Under the main reducer of a robot's base lies a grease room that must be closed from below, while a cable tube passes through its middle. The datum is the base's downward seat face, round a 187 mm H7 bore, with eight M5 threads on a 201 mm circle, the first at 22.5°. A 1 mm rubber gasket lies on that face and is squeezed to 0.8 mm. A 7 mm grease inlet enters the bore with its centre 9 mm above the face, and must stay open. The steel tube is 50 mm across, turns at up to 32 rpm, and ends 14 mm below the face. Below the face there is a clear recess of 217 mm diameter. Grease must not reach the cables inside the tube. We need 900 a year.

The tube turns and the base doesn't, so this part has to carry a shaft seal and keep it centred. I turn it from a sawn disc of 6061-T6 aluminium, which puts the pilot and the seal seat on one axis, then drill it.

The disc is 214 mm across and 10 mm thick, which clears the recess by 1.5 mm all round. Its pilot is 186.96 mm in diameter and stands 4 mm above the disc. With the squeezed gasket it reaches 3.2 mm into the base, below the inlet hole's lower edge at 5.5 mm.

A standard 50 × 62 × 7 lip seal presses in from below, against the shoulder left by a 56 mm bore. That bore clears the tube by 3 mm a side. The underside lies 10.8 mm below the seat face, so the tube still passes right through the seal. Eight 5.5 mm holes take the M5 screws.

CAD program (build123d, mm):

```python
"""Grease pan. Carries the lip seal that runs on the J1 cable tube.

Z points up from the underside of the base; the base's seat face, the datum, lies at Z = 86."""

import math
from typing import NamedTuple
from build123d import *

THREAD = {3: (0.5, 3.4, 5.5, 2.5, 6.5), 4: (0.7, 4.5, 7, 3, 8), 5: (0.8, 5.5, 8.5, 4, 9.5), 6: (1, 6.6, 10, 5, 11), 8: (1.25, 9, 13, 6, 14),
          10: (1.5, 11, 16, 8, 17.5), 12: (1.75, 13.5, 18, 10, 20), 16: (2, 18, 24, 14, 34)}  # pitch, clearance hole, head, key, counterbore


def sign(way):
    return 1 if way[0] == "+" else -1


def point(axis, level, at=(0, 0)):
    """The point at a level along an axis; at gives the other two coordinates in order."""
    k = "XYZ".index(axis)
    return Vector(*at[:k], level, *at[k:])


def polar(r, angle, at=(0, 0)):
    return at[0] + r * math.cos(math.radians(angle)), at[1] + r * math.sin(math.radians(angle))


def ring(circle, count, start=0, at=(0, 0)):
    return [polar(circle / 2, start + 360 * k / count, at) for k in range(count)]


class Screws(NamedTuple):
    """Like screws with their heads toward way: the thread starts at level face, the heads bear at level seat."""
    d: int
    length: int
    way: str
    face: float
    seat: float
    spots: list
    kind: str = "ISO4762"
    through: float = 0  # thickness of a wall that is tapped right through
    more: float = 0  # thread beyond what the screw needs, where some of the holes run out

    @property
    def tap_depth(self):
        return self.through or math.ceil(self.length - sign(self.way) * (self.seat - self.face) + 2 * THREAD[self.d][0]) + self.more

    @property
    def drill_depth(self):
        return self.through or math.ceil(self.tap_depth + 2 * THREAD[self.d][0])


FIT = 0.04
LEAD_IN = 0.5
GAP = 0.8
J1_TUBE = (50, 42, 2, 24, 147)
SEAL_RIM = 12
SEAL_W = 7
PAN_Z, PAN_D, PAN_T, PAN_PILOT, PAN_BORE = 86, 214, 10, (187, 4), 56  # the pan closes the grease room under the reducer
PAN_SCREWS = Screws(5, 20, "-Z", PAN_Z, PAN_Z - GAP - PAN_T, ring(201, 8, 22.5))


def turned(axis, profile, at=(0, 0)):
    """A closed profile (radius, level) revolved about an axis."""
    face = Face(Wire.make_polygon([point(axis, level, (at[0] + r, at[1])) for r, level in profile]))
    return Solid.revolve(face, 360, Axis(point(axis, 0, at), point(axis, 1)))


def disc(axis, d, a, b, at=(0, 0), draft=0):
    return turned(axis, [(0, a), (d / 2, a), (d / 2 - abs(b - a) * math.tan(math.radians(draft)), b), (0, b)], at)


def cut(*solids):
    """Takes solids, or lists of them, out of the part that is being built."""
    for item in solids:
        add(item, mode=Mode.SUBTRACT)


def seat(axis, d, mouth, floor, at=(0, 0)):
    """A bore with a lead-in at its mouth."""
    inward = math.copysign(LEAD_IN, floor - mouth)
    return turned(axis, [(0, mouth - inward), (d / 2 + 2 * LEAD_IN, mouth - inward), (d / 2, mouth + inward), (d / 2, floor), (0, floor)], at)


def spigot(axis, d, root, tip, at=(0, 0)):
    """A pilot with a lead-in at its tip."""
    return turned(axis, [(0, root), (d / 2, root), (d / 2, tip - math.copysign(LEAD_IN, tip - root)), (d / 2 - LEAD_IN, tip), (0, tip)], at)


def cleared(screws, top=None):
    """The clearance holes of a set of screws, counterbored from level top."""
    up, (_, hole, _, _, bore) = sign(screws.way), THREAD[screws.d]
    head = [(hole / 2, screws.seat + up), (0, screws.seat + up)] if top is None else [(hole / 2, screws.seat), (bore / 2, screws.seat), (bore / 2, top + up), (0, top + up)]
    return [turned(screws.way[1], [(0, screws.face - up), (hole / 2, screws.face - up), *head], at) for at in screws.spots]


under, top = PAN_SCREWS.seat, PAN_Z - GAP
with BuildPart() as pan:
    add([disc("Z", PAN_D, under, top), spigot("Z", PAN_PILOT[0] - FIT, top, top + PAN_PILOT[1])])
    cut(disc("Z", PAN_BORE, under, top + PAN_PILOT[1]), seat("Z", J1_TUBE[0] + SEAL_RIM, under, under + SEAL_W), cleared(PAN_SCREWS))

result = pan.part
```
